This bracket carries a robot's 110 g camera head and turns with it, 102° to each side. Its datum is the face of the pan horn below: 24 mm across, with a 13 mm boss and eight M2 threads on a 19 mm circle. The tilt axis crosses the pan axis 31 mm higher. There the head's servo presents a horn and an idler of the same pattern, with outer faces 59 mm apart; below the axis the servo with its plug stays within a radius of 20.5 mm, while its tail stands 38 mm up. Around the neck the torso's collar leaves a free radius of 30 mm. Beyond that, its surface climbs to both sides at about 49°, from 4 mm above the datum. The tilt servo stalls at 2.5 N m, and the head takes knocks when the robot falls. The head should come off for repair with horn and idler in place. One per robot, 400 a year.

A U from pan horn to tilt servo would do, but its square lower corners, 31.5 mm out, would hit the rising collar as the head turns. So each corner is bevelled by 10.5 mm: two 45° bends a side in place of one at 90°. The base then stays within the 30 mm radius, and the slanted walls rise with the collar.

It is laser-cut from 5052-H32, 2 mm thick for the knocks, and the outer bends are folded first.

The base sits on the horn with eight M2 screws round a 13.3 mm hole for the boss. Both legs, 28 mm wide, end in forks that open upward. The head drops in with horn and idler on it and is held by three M2 screws a side. On the horn these hold 3 × 1,100 N × 0.15 × 9.5 mm = 4.7 N m against a stall of 2.5. Below the servo's sweep 8.5 mm remain above the base, enough for the screw heads.

The model, in build123d:

```python
"""Neck bracket. A U with bevelled corners: on the pan horn below, forked round the tilt servo above."""

from math import cos, radians, sin, tan
from build123d import *

X, Y, Z = Vector(1, 0, 0), Vector(0, 1, 0), Vector(0, 0, 1)
T = 1.5  # only the default of bend(); this bracket's sheet is NECK_T
M2_CLEAR = 2.4
M2_CLOSE = 2.2
HORN_FACE = 29.5
HORN_CIRCLE = 19
BOSS_HOLE = 13.3
FORK_W = 28
FORK_TIP = 4.5
NECK_T, NECK_H, NECK_CHAMFER = 2, 31, 10.5  # sheet and its inside bend radius; tilt axis above the pan horn's face; bevel of the corners


def outline(*corners):
    """A face through corners (x, y), or (x, y, radius) where it is rounded."""
    with BuildSketch() as face:
        Polygon(*[corner[:2] for corner in corners], align=None)
        for x, y, radius in (corner for corner in corners if len(corner) > 2):
            fillet(face.vertices().sort_by_distance((x, y, 0))[0], radius)
    return face.sketch


def both_sides(*half):
    """An outline that is symmetric about its y axis."""
    return outline(*half, *[(-x, *rest) for x, *rest in reversed(half) if x])


def holes(d, places):
    with BuildSketch() as sketch:
        with Locations(*places):
            Circle(d / 2)
    return sketch.sketch


def on_horn(*angles):
    return [(HORN_CIRCLE / 2 * cos(radians(a)), HORN_CIRCLE / 2 * sin(radians(a))) for a in angles]


FORK_SCREWS = on_horn(0, 90, 180)
HORN_HOLES = on_horn(*range(0, 360, 45))


def bend(centre, start, end, length, t=T):
    """The bend between two walls, which lie toward start and end from its centre line."""
    with BuildPart() as part:
        with BuildSketch(Plane(centre, x_dir=start, z_dir=start.cross(start.cross(end)))):
            with Locations((1.5 * t, 0)):
                Rectangle(t, length)
        revolve(axis=Axis(centre, start.cross(end)), revolution_arc=start.get_angle(end))
    return part.part


def forked(*half):
    """A leg that ends in a fork: it slides over the horn's boss and takes three screws."""
    with BuildSketch() as leg:
        add(both_sides((FORK_W / 2, -FORK_TIP, 3), *half))
        with Locations((0, -BOSS_HOLE / 2)):
            SlotCenterToCenter(BOSS_HOLE, BOSS_HOLE, rotation=90, mode=Mode.SUBTRACT)
        fillet(leg.vertices().filter_by(lambda v: abs(v.X) < BOSS_HOLE / 2 + 0.1 and v.Y < -1), 1)
        add(holes(M2_CLOSE, FORK_SCREWS), mode=Mode.SUBTRACT)
    return leg.sketch


t, outer = NECK_T, HORN_FACE + NECK_T
setback = 2 * t * tan(radians(22.5))
flat, root = outer - NECK_CHAMFER - setback, NECK_CHAMFER + setback
with BuildPart() as neck:
    with BuildSketch():
        Rectangle(2 * flat, FORK_W)
        Circle(BOSS_HOLE / 2, mode=Mode.SUBTRACT)
        add(holes(M2_CLEAR, HORN_HOLES), mode=Mode.SUBTRACT)
    extrude(amount=t)
    for s in (1, -1):
        slant, low, high = Vector(s, 0, -1).normalized(), Vector(s * flat, 0, 2 * t), Vector(s * (HORN_FACE - t), 0, root)
        add(bend(low, -Z, slant, FORK_W, t))
        with BuildSketch(Plane((low + high) / 2 + slant * t, x_dir=Y, z_dir=slant)):
            Rectangle(FORK_W, (high - low).length)
        extrude(amount=t)
        add(bend(high, slant, X * s, FORK_W, t))
        with BuildSketch(Plane((s * HORN_FACE, 0, NECK_H), x_dir=Y * -s, z_dir=X * s)):
            add(forked((FORK_W / 2, NECK_H - root)))
        extrude(amount=t)

result = neck.part
```
